One end of a robot's 12 mm motor harness must be tied to a turning tube, so that the winding harness never pulls on its plugs. Design the small part that the cable tie goes round.

Take the harness's centre line as datum; it crosses the tube at a right angle. The tube has a flat, 15.6 mm wide, from 17 mm behind the datum to 34 mm in front. Two M4 threads lie on its middle line, 13.5 and 22.5 mm in front. A channel in the flat, 8 mm wide and 1.9 mm deep, runs along the tube under the datum to 9 mm in front and is open at the rear, for pushing in a new tie. The harness rubs here each time the forearm rolls, in a closed, slightly greasy room. 2,000 pieces a year.

The tie needs a bridge to go round, and the channel already leaves room beneath one. So the part can stay flat: 2 mm DC01, 39 × 14 mm, cut by laser and zinc plated.

Two slots, 4 × 7 mm, are centred 5.5 mm either side of the harness and leave a 7 mm bridge. The tie goes down through the rear slot, along the channel under the bridge and up through the front slot, and closes over the harness, as its head has no room in the channel. There are 3.5 mm of metal beside and behind the slots.

Both screws are on one side of the harness, in 4.5 mm holes, so their heads are clear of it. Two of them stop the plate from swivelling when the cable pulls sideways. The edges are rounded in the drum, as a laser-cut edge would wear through tie and sleeve.

The part in OpenSCAD (millimetres):

```openscad
// Wrist cable anchor.

$fn = 96;

CLEARANCE = 4.5;
TIE_SLOT = 4;
TIE_ANCHOR = [-11, 28, 14];
TIE_BRIDGE = 11;
TIE_ANCHOR_SCREWS = [[13.5, 0], [22.5, 0]];
SHEET = 2;
eps = 0.01;

start = TIE_ANCHOR[0];
end = TIE_ANCHOR[1];
width = TIE_ANCHOR[2];

module oblong(u0, u1, v0, v1, r) {
    offset(r = r)
        translate([u0 + r, v0 + r])
            square([u1 - u0 - 2 * r, v1 - v0 - 2 * r]);
}

module centred(width, height, r) {
    oblong(-width / 2, width / 2, -height / 2, height / 2, r);
}

difference() {
    linear_extrude(SHEET)
        oblong(start, end, -width / 2, width / 2, 3);

    for (spot = TIE_ANCHOR_SCREWS)
        translate([spot[0], spot[1], -eps])
            cylinder(d = CLEARANCE, h = SHEET + 2 * eps);

    for (side = [-1, 1])
        translate([side * TIE_BRIDGE / 2, 0, -eps])
            linear_extrude(SHEET + 2 * eps)
                centred(TIE_SLOT, width / 2, 1);
}
```
